Discs 84 mm across and 9 mm thick slide through a press in stacked pairs, along a track 86 mm wide. One fence is needed on each side. Origin: the press centre, at the track's top face; Y is the way the discs move.

The fence runs from about Y -61 to 353 and is held by M3 threads in the track's edge, 5 mm below the top, at Y -54.5, 35.5, 143.5, 233.5 and 333.5. Both discs need guiding from about Y -40 to 123. Before Y -42 and after Y 127, gripper fingers pass over it, 4.5 mm above the track. The upper die hangs 19.2 mm above the track.

Leaf springs, 10 mm wide, stop the pairs at Y 0 and 84. They are fixed outside with M3 screws 33 and 25 mm before each of these points, 9 mm up. Their noses reach in 2 to 25 mm after it. Forty a year.

Plastic discs rub along this face, so it is 304 sheet, polished, which needs no coating that could wear off.

The height follows the neighbours. Through the press it rises 17.5 mm above the track. That guides both discs of an 18 mm pair and still clears the upper die by 1.7 mm. Elsewhere it stands only 2 mm high, 2.5 mm under the fingers.

The sheet is 3 mm thick so that the M3 threads for the springs have six turns in it, with no nuts on the disc side. Two windows, 30 × 11 mm, let the spring noses through with 0.5 mm above and below.

The outline, windows and holes are cut by laser and there is no bend. Every hole goes right through and both faces are polished, so the same piece fits the left and the right side of the track.

CAD program (OpenSCAD, mm):

```openscad
/* Press fence, drawn flat. X is the way the discs move, from the fence's front joint at the brief's Y -61.5.
   Y is up, from the track's underside, 10 below its top face. Z is the sheet's thickness. */

$fn = 96;
eps = 0.01;

CLEARANCE = 3.4;  // M3
TAPPED = 3;  // M3
PART_D = 84;
PART_T = 9;
FIRST_STATION = 160;
STATION_PITCH = 130;
STATION = [for (k = [0:3]) FIRST_STATION + k * STATION_PITCH];
FINGER_T = 8;
GRIP = 4.5;
PRESS_Y = STATION[3] + PART_D + FINGER_T + GRIP;  // the press centre, from the machine's front
TRACK_T = 10;
TRACK_Y = [205, 1000];
FENCE_JOINT = 585;
FENCE_H = 12;
WALL_T = 3;
WALL_H = 27.5;
WALL_Y = [607, 770];
WALL_SCREW_Y = [592, 682, 790, 880, 980];
PAWL_Y = [PRESS_Y, PRESS_Y + PART_D];
PAWL_Z = TRACK_T + PART_T;
PAWL_W = 10;
PAWL_HOLES = [-33, -25];
PAWL_WINDOW = [-1, 29];
JOINT_GAP = 0.25;

function pair(span, middle = 0) = [middle - span / 2, middle + span / 2];

module oblong(us, vs, radius) {
    offset(r = radius) offset(delta = -radius)
        translate([us[0], vs[0]]) square([us[1] - us[0], vs[1] - vs[0]]);
}

module hole(d, point) {
    translate([point[0], point[1], -eps]) cylinder(d = d, h = WALL_T + 2 * eps);
}

module fence_outline() {
    // inner corners between the fence and its raised wall
    offset(r = -1.5) offset(delta = 1.5) {
        oblong([JOINT_GAP, TRACK_Y[1] - FENCE_JOINT], [0, FENCE_H], 1);
        oblong([for (y = WALL_Y) y - FENCE_JOINT], [FENCE_H / 2, WALL_H], 2);
    }
}

difference() {
    linear_extrude(WALL_T) fence_outline();

    for (y = PAWL_Y)
        translate([0, 0, -eps]) linear_extrude(WALL_T + 2 * eps)
            oblong([for (u = PAWL_WINDOW) y + u - FENCE_JOINT], pair(PAWL_W + 1, PAWL_Z), 1);

    for (y = WALL_SCREW_Y)
        hole(CLEARANCE, [y - FENCE_JOINT, TRACK_T / 2]);

    for (y = PAWL_Y, u = PAWL_HOLES)
        hole(TAPPED, [y + u - FENCE_JOINT, PAWL_Z]);
}
```
